Three cables leave the side of a moving table on their way to a cable chain, and they must not shift in their bores. This part supports them there. Datum: the table's middle and its underside.

The bores come out at x -13, z 14.5 for a 4 mm cable, x 0, z 15 for a 3 mm one, and x 12, z 13.5 for a 6 mm one. The table's side face starts at z 9, with a cover running 1 mm below, and can be tapped. The chain's M4 screws are at x ±22, z 22. Don't stand out more than 12 from the face. A flat strap, 34 x 8 x 1.5, with 3.4 holes at x ±5.5, closes over the cables and should squeeze each by 0.3. The table shuttles at 1 m/s in clean air. 600 a year.

All three cables top out at z 16.5, so one flat strap can press them together. I set the saddle's top at 16.2, and each cable then stands 0.3 proud.

The grooves have round bottoms of the cables' own diameters and are 3.7, 2.7 and 5.7 deep. A ball mill of each size cuts its groove in one pass, and the jacket rests on a round seat instead of on two edges. The saddle is 7 high, which leaves 1.3 under the largest groove and keeps it 0.2 above the table's lower edge.

Two M3 threads for the strap stand between the cables, at least 2 mm from any groove. Two 3.4 holes, 40 apart and outside the cables, take the screws into the table. The body is sawn from 6061 bar, 48 long and 8 deep, tumbled so that no edge cuts a jacket, and anodised.

CAD program (FreeCAD, mm):

```python
"""Cable saddle. z = 0 is its top, 16.2 above the table's underside; y = 0 is the middle of its depth, 4 out from the table's side face."""

import FreeCAD as App
import Part
from FreeCAD import Vector

UP = Vector(0, 0, 1)
BACK = Vector(0, 1, 0)


def holes(at, out, d, depth):
    """Like holes in a face that looks toward `out`."""
    return [Part.makeCylinder(d / 2, depth, p, -out) for p in at]


def row(count, pitch):
    return [(i - (count - 1) / 2) * pitch for i in range(count)]


SADDLE_L = 48
SADDLE_W = 8
SADDLE_H = 7
SQUEEZE = 0.3
CABLES = {name: (x, SQUEEZE - d / 2, d) for name, x, d in (("encoder", -13, 4), ("thermistor", 0, 3), ("motor", 12, 6))}  # x, z under the strap, diameter
SADDLE_HOLES = holes([Vector(x, SADDLE_W / 2, -SADDLE_H / 2) for x in row(2, 40)], BACK, 3.4, SADDLE_W)
SADDLE_TOP_HOLES = holes([Vector(x, 0, 0) for x in row(2, 11)], UP, 3, SADDLE_H)  # tap

saddle = Part.makeBox(SADDLE_L, SADDLE_W, SADDLE_H, Vector(-SADDLE_L / 2, -SADDLE_W / 2, -SADDLE_H))

grooves = []
for x, z, d in CABLES.values():
    r = d / 2
    y = -SADDLE_W / 2
    left, right = Vector(x - r, y, z), Vector(x + r, y, z)
    top_left, top_right = Vector(x - r, y, 0), Vector(x + r, y, 0)
    profile = Part.Wire([
        Part.LineSegment(top_left, left).toShape(),
        Part.Arc(left, Vector(x, y, z - r), right).toShape(),
        Part.LineSegment(right, top_right).toShape(),
        Part.LineSegment(top_right, top_left).toShape(),
    ])
    grooves.append(Part.Face(profile).extrude(Vector(0, SADDLE_W, 0)))

result = saddle.cut(grooves + SADDLE_HOLES + SADDLE_TOP_HOLES).removeSplitter()
Part.show(result)
```
